- A small gearmotor adjusts a mower's cutting height through one pair of gears; this is the gear on the motor.
- Motor shaft: 6 mm, 5.5 mm over its flat. The flat covers the last 12 mm. The gear's outer face lies 2 mm from the shaft's end, and a push-on retainer on those 2 mm keeps the gear from sliding off.
- Mating gear: nylon, module 1, 20° pressure angle, 44 teeth, each thinned by 0.075 mm at the pitch circle, 8 mm wide, axis 40 mm away and parallel.
- Torque up to 0.2 N·m in both directions, a few short moves a day, at about 150 rpm.
- No lubrication after assembly; dry, sealed housing.
- 20,000 a year.

The centre distance settles the teeth: 2 × 40 − 44 = 36 at module 1. The face is 8 mm wide, like its partner's. At 0.2 N·m the tooth force is 0.2 / 0.018 = 11 N, so a plastic gear is ample. Acetal runs well dry against nylon, better than nylon on itself.

The teeth are thinned by 0.075 mm, like the partner's, so that the pair keeps about 0.15 mm of backlash and does not bind when the plastic grows.

A solid disc would shrink unevenly and spoil the teeth. The gear therefore has a 2.5 mm web between a 12 mm hub and a toothed rim, hollowed from one side only, so it needs no slides, and a pin gate feeds it on the web.

The bore is D-shaped: the flat carries the torque in both directions. It is 0.08 mm under the shaft's size, for a press fit. Acetal relaxes with time, so it is the retainer that keeps the gear on the shaft.

The part in FreeCAD (millimetres):

```python
"""Pinion."""

import math
import FreeCAD as App
import Part
from FreeCAD import Vector

PRESS = 0.08  # the bore is so much under the shaft's diameter; the retainer keeps the gear on
MODULE = 1
PINION_TEETH = 36
GEAR_W = 8


def gear_outline(teeth, backlash=0.15):
    pitch = MODULE * teeth / 2
    base, root, tip = pitch * math.cos(math.radians(20)), pitch - 1.25 * MODULE, pitch + MODULE

    def flank(r, k, s):
        roll = math.acos(min(base / r, 1))
        a = 2 * math.pi * k / teeth + s * ((math.pi * MODULE - backlash) / (4 * pitch) + math.tan(math.radians(20)) - math.radians(20) - math.tan(roll) + roll)
        return Vector(r * math.cos(a), r * math.sin(a), 0)

    edges = []
    for k in range(teeth):
        edges.append(Part.Arc(*[flank(r, k, -1) for r in (root, pitch, tip)]).toShape())
        edges.append(Part.LineSegment(flank(tip, k, -1), flank(tip, k, 1)).toShape())
        edges.append(Part.Arc(*[flank(r, k, 1) for r in (tip, pitch, root)]).toShape())
        edges.append(Part.LineSegment(flank(root, k, 1), flank(root, (k + 1) % teeth, -1)).toShape())
    return Part.Face(Part.Wire(edges))


def gear_blank(teeth):
    blank = gear_outline(teeth).extrude(Vector(0, 0, GEAR_W))
    rim = MODULE * teeth / 2 - 3.6
    recess = Part.makeCone(rim - 0.2, rim, GEAR_W - 2.5, Vector(0, 0, 2.5))
    hub = Part.makeCone(6.2, 6, GEAR_W - 2.5, Vector(0, 0, 2.5))
    return blank.cut(recess.cut(hub))


HEIGHT_SHAFT = 6  # shaft diameter

bore = Part.makeCylinder((HEIGHT_SHAFT - PRESS) / 2, GEAR_W)
bore = bore.cut(Part.makeBox(8, 2, GEAR_W, Vector(-4, -4.5, 0)))
pinion = gear_blank(PINION_TEETH).cut(bore)

result = pinion
Part.show(result)
```
